- Body of a robot's wrist joint: holds gear and motor on one axis, and the neighbouring link on a second, square to it.
- Datum: the output end, z = 0. The link's axis crosses at z = 53, along +x.
- Gear: body Ø64, flange Ø84 seating at z = 12, twelve M3 on a 74 circle.
- Stator: Ø60, z = 50.5 to 60.5. Behind it a bearing flange at z = 68, on four M3 at radius 33, every 90° from 45°.
- Link: spigot Ø80, 11 deep, mouth at x = 58. Eight radial M3, and a Ø3 pin that stands 1.4 out of the spigot toward +z, lie 5 in from the mouth. Cover band Ø88.
- Cap: Ø94, slanted 17°, high toward +x, mid-height 94.6; three M3 at radius 41.5, at 60°, 180° and 300° from +x.
- Ten wires pass from the cap's end to the link.
- A sliding seal, Ø81 to Ø88.6, runs on the output end.
- 50 N·m peak. Dust, splashes.
- 3,000 a year.

The space between gear seat and motor is closed in from both ends, so a steel core can't leave it and a cutter reaches it badly. At 3,000 a year a permanent mould pays, with a sand core for the inside. A356 fills 3 mm walls and machines well.

The outside is a Ø94 barrel with an Ø88 branch, blended by a 4 mm radius. Inside, a ring 7.5 mm thick takes the gear screws: 50 N·m on a 37 mm radius is only 113 N a screw. A 3 mm web carries the motor's sleeve and four post bosses. It is cut away on the branch's side, where the wires go through.

Gear seat, stator bore (60.1, for bonding) and bearing pilot are machined on one axis after casting. The socket gets countersunk holes, a keyway that allows one position, and a recess 1 mm deep for the band. The output end gets a recess of Ø89 × 1.5 as the seal's track. The cap's three bosses have spot faces, because the rim is slanted.

CAD program (build123d, mm):

```python
"""Wrist housing."""

import math
from types import SimpleNamespace as Sizes
from build123d import *

SEAM_GAP = 1  # between a housing and the socket that it turns on
PITCH = {2: 0.4, 3: 0.5, 4: 0.7, 5: 0.8, 6: 1, 8: 1.25}
CLEAR = {2: 2.4, 3: 3.4, 4: 4.5, 5: 5.5, 6: 6.6, 8: 9}
SUNK_HEAD, SUNK_BY = 2.24, 0.25  # ISO 10642 head in diameters; its top lies this far under the face
BOND = 0.1
LEAD_IN = 0.5
SHOULDER_SEAM = Sizes(name="Shoulder", d=130, spigot=120, depth=12, screw=4, length=10, count=10, at=5.5, band=11.5)
WRIST_SEAM = Sizes(name="Wrist", d=88, spigot=80, depth=11, screw=3, length=8, count=8, at=5, band=10)
BAND_T = 1
SOCKET_FLOOR = 3
SEAM_PIN = Sizes(d=3, length=6, proud=1.4, play=0.05, way=2, past=2.5, corner=1)  # stands in the spigot, and enters a keyway of the socket
SLIDE_RING_T, SEAL_T, SEAL_REBATE = 0.5, 3, 1.5  # in a turning seam a foam ring, squeezed by a third, presses a PTFE ring into the housing's rebate
SEAM_SEAL = Sizes(t=SEAL_T, top=SEAL_REBATE - SLIDE_RING_T)  # the foam, and the height at which it meets the PTFE ring
LARGE = Sizes(
    name="Large", gear="strain wave reducer, hollow unit 25, 100 to 1, 67 N m, bore 29, with dowel holes", gear_d=115, gear_flange=9, gear_pcd=102, gear_body=90, gear_depth=27.5,
    gear_rise=21, gear_length=55.5, gear_bore=29, gear_shaft=35, output_d=76, output_pcd=57, input_d=42, input_pcd=35.5, gear_grams=(1428, 420, 200),
    seat=14, screw=4, gear_screw=16, output_screw=12, load_ring=1, dowel_angles=(45, 135, 225, 315), flange_z=-SEAM_GAP - SHOULDER_SEAM.depth,
    motor_d=85, stack=13, winding=5.5, motor_rim=2.2, lead_r=36.5, lead_pitch=3, lead_slot=12, stator_bore=63, rotor_bore=51, motor_torque=1.4, torque_constant=0.15, motor_grams=(164, 168, 120),
    lift=0, shaft_screw=20, shaft_bore=21, journal=25, bearing="6805", bearing_d=37, bearing_w=7, inner_ring=28.8,
    washer_d=37, star_root=17, spoke=5, wave_name="Large", wave_t=0.55, wave_preload=0.5, wave_force=300,
    tube=19, tube_bore=14, tube_bearing=Sizes(bearing="6703", journal=17, inner_ring=19.6, bearing_d=23, bearing_w=4), tube_nut=20,
    output_ring=30, motor_ring=44, pin_r=28, post_r=45.5, board_d=102, pad=Sizes(x=21, y=-11, wide=16, long=36), rated=90, peak=150,
    sockets={"J1": (0, -32), "J2": (38, 8), "J3": (40, -14), "J4": (0, 41), "J5": (-36, 18)})  # bus by the tube, bus by the side, motor, encoders, brake
SMALL = Sizes(
    name="Small", gear="strain wave reducer, hollow unit 17, 100 to 1, 24 N m, bore 19", gear_d=84, gear_flange=7, gear_pcd=74, gear_body=64, gear_depth=28.5,
    gear_rise=20, gear_length=56.5, gear_bore=19, gear_shaft=24, output_d=54, output_pcd=40, input_d=32, input_pcd=25.5, gear_grams=(680, 200, 120),
    seat=12, screw=3, gear_screw=12, output_screw=8, load_ring=0, dowel_angles=(), flange_z=-SEAM_GAP - WRIST_SEAM.depth,
    motor_d=60, stack=10, winding=4.5, motor_rim=1.8, lead_r=25.5, lead_pitch=1.8, lead_slot=8, stator_bore=43, rotor_bore=33, motor_torque=0.5, torque_constant=0.09, motor_grams=(68, 70, 54),
    lift=0, shaft_screw=16, shaft_bore=13.5, journal=17, bearing="6803", bearing_d=26, bearing_w=5, inner_ring=19.9,
    washer_d=24, star_root=12, spoke=4, wave_name="Small", wave_t=0.35, wave_preload=0.35, wave_force=100,
    tube=12, tube_bore=8, tube_bearing=Sizes(bearing="6700", journal=10, inner_ring=12.2, bearing_d=15, bearing_w=4), tube_nut=13,
    output_ring=21, motor_ring=34, pin_r=22.5, post_r=33, board_d=80, pad=Sizes(x=15, y=-6, wide=12, long=24), rated=24, peak=50,
    sockets={"J1": (0, -27), "J2": (27, 8), "J3": (27, -9), "J4": (0, 31), "J5": (-29, 14), "J6": (-4, 22)})  # and tool
HEAVY = Sizes(**vars(LARGE) | dict(gear="high-torque strain wave reducer, hollow unit 25, 100 to 1, 87 N m, bore 29, with dowel holes", stack=23, motor_torque=2.4,
                                   motor_grams=(291, 170, 191), shaft_screw=30, wave_name="Heavy", wave_t=0.6, wave_force=400, rated=140, peak=200))
HEAVY.lift = HEAVY.stack - LARGE.stack  # of all that lies behind the motor
GEAR_SCREWS = 12
INPUT_THREAD = 4.5
FLANGE_T = 3
WASHER_T = 1
STAR_T = 1.5
PRESSURE_T = 1.5
WAVE_HIGH = 1.2
POST = 16
POST_BOSS = 7.4
POST_ANGLES = (45, 135, 225, 315)
PLATE_T = 4
BOARD_SPACER = 3
BOARD_T = 1.6
RETAINER_SPACER = 12
RING_T = 3
READ_GAP = 0.5
READ_T = 3
for drive in HEAVY, LARGE, SMALL:
    drive.face_z = drive.seat - drive.gear_rise  # output face
    drive.gear_top = drive.seat + drive.gear_depth
    drive.input_z = drive.face_z - 1 + drive.gear_length
    drive.output_thread = 1.5 * drive.screw
    drive.stack_z = drive.input_z + 3
    drive.stack_top = drive.stack_z + drive.stack
    drive.hub = drive.shaft_screw - INPUT_THREAD + 0.5
    drive.hub_top = drive.input_z + drive.hub
    drive.sleeve_top = drive.stack_top + drive.winding + 3
    drive.sleeve_bore = drive.motor_d - 1.6
    drive.bearing_z = drive.sleeve_top + FLANGE_T - drive.bearing_w
    drive.star_z = drive.bearing_z + drive.bearing_w + WASHER_T
    drive.wave_z = drive.star_z + STAR_T + PRESSURE_T
    drive.nut_z = drive.wave_z + WAVE_HIGH  # the shoulder that the encoder hub is screwed down on
    drive.nut_thread = drive.journal - 1
    drive.plate_r = drive.post_r + POST_BOSS / 2
    drive.plate_z = drive.sleeve_top + FLANGE_T + POST
    drive.ring_top = drive.plate_z - READ_T - READ_GAP
    drive.shaft_top = drive.ring_top - RING_T - READ_GAP
    drive.tube_nut_z = drive.plate_z + drive.tube_bearing.bearing_w
    drive.read_y = drive.motor_ring / 2 + 5  # the read head's screws
    drive.board_z = drive.plate_z + PLATE_T + BOARD_SPACER
    drive.retainer_z = drive.board_z + BOARD_T + RETAINER_SPACER
LARGE.scallop_r, SMALL.scallop_r, SCALLOP = 54.5, 41.5, 12  # the boards, and the wrists' encoder plate, clear the caps' bosses
WRIST = Sizes(name="Wrist", d=94, length=126, edge=14, side_z=53, side_x=58, blend=4, skirt=85, seal_d=89, seal=SEAM_SEAL, side=WRIST_SEAM, end=WRIST_SEAM, drive=SMALL)
WALL, FLARE, SEAT_RING, POST_HOLE, RIM_HOLE = 3, 2, 7.5, (6.5, 8), (7.5, 9)
RIM_SLANT, CROWN = 17, 3
CAP_SCREW_ANGLES = (60, 180, 300)
CAP_SCREW_IN = 5.5
RIM_BOSS = 8
RIM_BOSS_DEPTH = 14
SPOT_FACE = 5
SPOT_DEPTH = 1


def tan(degrees):
    return math.tan(math.radians(degrees))


def polar(radius, degrees, z=0):
    return Vector(radius * math.cos(math.radians(degrees)), radius * math.sin(math.radians(degrees)), z)


def corners(profile):
    """The points of a closed outline (r, z); a third number chamfers that corner."""
    points = []
    for before, here, after in zip(profile[-1:] + profile, profile, profile[1:] + profile[:1]):
        for other in (before, after) if len(here) > 2 else ():
            share = here[2] / math.dist(here[:2], other[:2])
            points.append((here[0] + (other[0] - here[0]) * share, here[1] + (other[1] - here[1]) * share))
        if len(here) == 2:
            points.append(here)
    return points


def half_section(profile, plane=Plane.XZ):
    with BuildSketch(plane) as section:
        with BuildLine():
            Polyline(*corners(profile), close=True)
        make_face()
    return section.sketch


def ring_profile(bore, outside, z0, z1):
    return [(bore / 2, z0), (outside / 2, z0), (outside / 2, z1), (bore / 2, z1)]


def turned(profile):
    with BuildPart() as piece:
        revolve(half_section(profile))
    return piece.part


def tapped(d, depth, drilled, pitch=None):
    """A blind tapped hole, from z = 0 down, with its drill's point."""
    core = (d - (pitch or PITCH[d])) / 2
    return turned([(0, 2), (d / 2, 2), (d / 2, -depth), (core, -depth), (core, -drilled), (0, -drilled - core / tan(59))])


def seam_screws(seam, draw=0):
    """Where a seam's screw heads lie, in a socket whose mouth is z = 0 and whose floor is up."""
    spots = [polar(1, (k + 0.5) * 360 / seam.count) for k in range(seam.count)]
    return [Location(Plane(out * (seam.d / 2 - BAND_T - SUNK_BY) + (0, 0, seam.at - draw), x_dir=(0, 0, 1), z_dir=out)) for out in spots]


def socket_cutter(seam):
    """What is machined out of a socket: bore, lead-in, keyway, the band's rebate and the countersunk holes."""
    r, head, hole = seam.spigot / 2, SUNK_HEAD * seam.screw / 2, CLEAR[seam.screw] / 2
    with BuildPart() as cutter:
        revolve(half_section([(0, -1), (r + LEAD_IN + 1, -1), (r, LEAD_IN), (r, seam.depth), (0, seam.depth)]))
        revolve(half_section(ring_profile(seam.d - 2 * BAND_T, seam.d + 30, -1, seam.band)))
        with BuildSketch(Plane((r, 0, -1))):
            RectangleRounded(2 * SEAM_PIN.way, SEAM_PIN.d + SEAM_PIN.play, SEAM_PIN.corner)
        extrude(amount=seam.at + SEAM_PIN.past + 1)
        with Locations(*seam_screws(seam)):
            add(turned([(0, 0.5), (head + 0.5, 0.5), (hole, hole - head), (hole, -6), (0, -6)]))
    return cutter.part


def side_socket(h):
    """The frame of a casting's side socket: z points into it."""
    return Location(Plane((h.side_x, 0, h.side_z), x_dir=(0, 0, 1), z_dir=(-1, 0, 0)))


def rim_plane(h, lift=0):
    """The slanted plane on which a cap meets its housing."""
    middle = h.length - CROWN - h.edge - h.d / 2 * tan(RIM_SLANT)
    return Plane((0, 0, middle), x_dir=(1, 0, tan(RIM_SLANT)), z_dir=(-tan(RIM_SLANT), 0, 1)).offset(lift)


def cap_screws(h):
    """Where the cap's screws cross the housing's rim."""
    spots = [polar(h.d / 2 - CAP_SCREW_IN, angle) for angle in CAP_SCREW_ANGLES]
    return [spot + (0, 0, rim_plane(h).origin.Z + spot.X * tan(RIM_SLANT)) for spot in spots]


def branch_section(h, profile):
    return half_section(profile, Plane((0, 0, h.side_z), x_dir=(0, 0, -1), z_dir=(0, -1, 0)))


def branch_axis(h):
    return Axis((0, 0, h.side_z), (1, 0, 0))


def branch_room(h, stock):
    """Half section of the room in the side branch, which narrows to the socket's floor."""
    wide, throat, step = h.side.d / 2 - WALL, h.side.spigot / 2 - SOCKET_FLOOR, h.side_x - h.side.depth - 5
    return [(0, 1), (wide, 1), (wide, step - 6), (throat, step), (throat, h.side_x + stock + 1), (0, h.side_x + stock + 1)]


def housing_skin(h, stock=0):
    with BuildPart() as skin:
        with Locations((0, 0, h.length / 2)):
            Cylinder(h.d / 2, h.length + 40, rotation=(0, 0, 180))
        revolve(branch_section(h, ring_profile(0, h.side.d, 1, h.side_x + stock)), branch_axis(h))
        fillet(skin.edges().filter_by(GeomType.BSPLINE), h.blend)
        split(bisect_by=Plane.XY.offset(-stock))
        split(bisect_by=rim_plane(h, stock), keep=Keep.BOTTOM)
    return skin.part


def housing_room(h, stock=0):
    """The cored inside of a housing: gear seat, a web that carries the motor sleeve, and the bosses."""
    drive, inner = h.drive, h.d / 2 - WALL
    ring_top, web_z, sleeve = drive.seat + SEAT_RING, drive.gear_top + 2, drive.motor_d / 2 + WALL
    with BuildPart() as web:
        revolve(half_section([(0, web_z), (inner - FLARE, web_z), (inner + 1, web_z - FLARE - 1), (inner + 1, web_z + WALL + FLARE + 1), (inner - FLARE, web_z + WALL),
                              (sleeve, web_z + WALL, FLARE), (sleeve, drive.sleeve_top + stock), (0, drive.sleeve_top + stock)]))
        split(bisect_by=Plane.YZ.offset(sleeve + 3), keep=Keep.BOTTOM)
        with BuildSketch(Plane.XY.offset(web_z + 1)):
            with Locations(*[polar(drive.post_r, angle) for angle in POST_ANGLES]):
                Circle(POST_BOSS / 2)
        extrude(amount=drive.sleeve_top + stock - web_z - 1)
        revolve(half_section(ring_profile(0, drive.sleeve_bore - 2, 0, h.length)), mode=Mode.SUBTRACT)
    with BuildPart() as room:
        with Locations((0, 0, (ring_top + h.length) / 2)):
            Cylinder(inner, h.length - ring_top, rotation=(0, 0, 180))
        fillet(room.edges().sort_by(Axis.Z)[0], FLARE)
        revolve(branch_section(h, branch_room(h, stock)), branch_axis(h))
        split(bisect_by=Plane.XY.offset(ring_top))
        revolve(half_section([(0, -stock - 1), (h.skirt / 2 - 2, -stock - 1), (h.skirt / 2 - 2, drive.seat - 1.5, FLARE),
                              (drive.gear_body / 2 - 1.5, drive.seat - 1.5), (drive.gear_body / 2 - 1.5, ring_top + 1), (0, ring_top + 1)]))
        add(web.part, mode=Mode.SUBTRACT)
        for spot, angle in zip(cap_screws(h), CAP_SCREW_ANGLES):
            with BuildSketch(Plane(spot - (0, 0, RIM_BOSS_DEPTH), x_dir=polar(1, angle))):
                SlotCenterPoint((2, 0), (0, 0), RIM_BOSS)
            extrude(amount=h.length, mode=Mode.SUBTRACT)
    return room.part


def gear_screw_spots(drive, z):
    return [polar(drive.gear_pcd / 2, (k + 0.5) * 360 / GEAR_SCREWS, z) for k in range(GEAR_SCREWS)]


def gear_thread(drive):
    reach = drive.gear_screw - drive.gear_flange
    return max(reach + 1.5, SEAT_RING + 1.5), SEAT_RING + 3


h = WRIST

drive = h.drive
with BuildPart() as casting:
    add(housing_skin(h))
    add(housing_room(h), mode=Mode.SUBTRACT)
    revolve(half_section([(0, -1), (h.skirt / 2, -1), (h.skirt / 2, drive.seat), (drive.gear_body / 2, drive.seat, LEAD_IN),  # gear seat
                          (drive.gear_body / 2, drive.gear_top), ((drive.motor_d + BOND) / 2, drive.gear_top),  # stator seat
                          ((drive.motor_d + BOND) / 2, drive.stack_top), (drive.sleeve_bore / 2, drive.stack_top),
                          (drive.sleeve_bore / 2, drive.sleeve_top + 1), (0, drive.sleeve_top + 1)]), mode=Mode.SUBTRACT)
    if h.seal_d:
        Cylinder(h.seal_d / 2, 2 * SEAL_REBATE, mode=Mode.SUBTRACT)  # the slide ring runs on this rebate's floor
    with Locations(*[Pos(spot) * Rot(180, 0, 0) for spot in gear_screw_spots(drive, drive.seat)]):
        add(tapped(drive.screw, *gear_thread(drive)), mode=Mode.SUBTRACT)
    with Locations(*[polar(drive.post_r, angle, drive.sleeve_top) for angle in POST_ANGLES]):
        add(tapped(3, *POST_HOLE), mode=Mode.SUBTRACT)
    with Locations(*cap_screws(h)):
        Cylinder(SPOT_FACE / 2, 2 * SPOT_DEPTH, mode=Mode.SUBTRACT)  # spot face on the slant
    with Locations(*[spot - (0, 0, SPOT_DEPTH) for spot in cap_screws(h)]):
        add(tapped(3, *RIM_HOLE), mode=Mode.SUBTRACT)
    with Locations(side_socket(h)):
        add(socket_cutter(h.side), mode=Mode.SUBTRACT)

result = casting.part
```
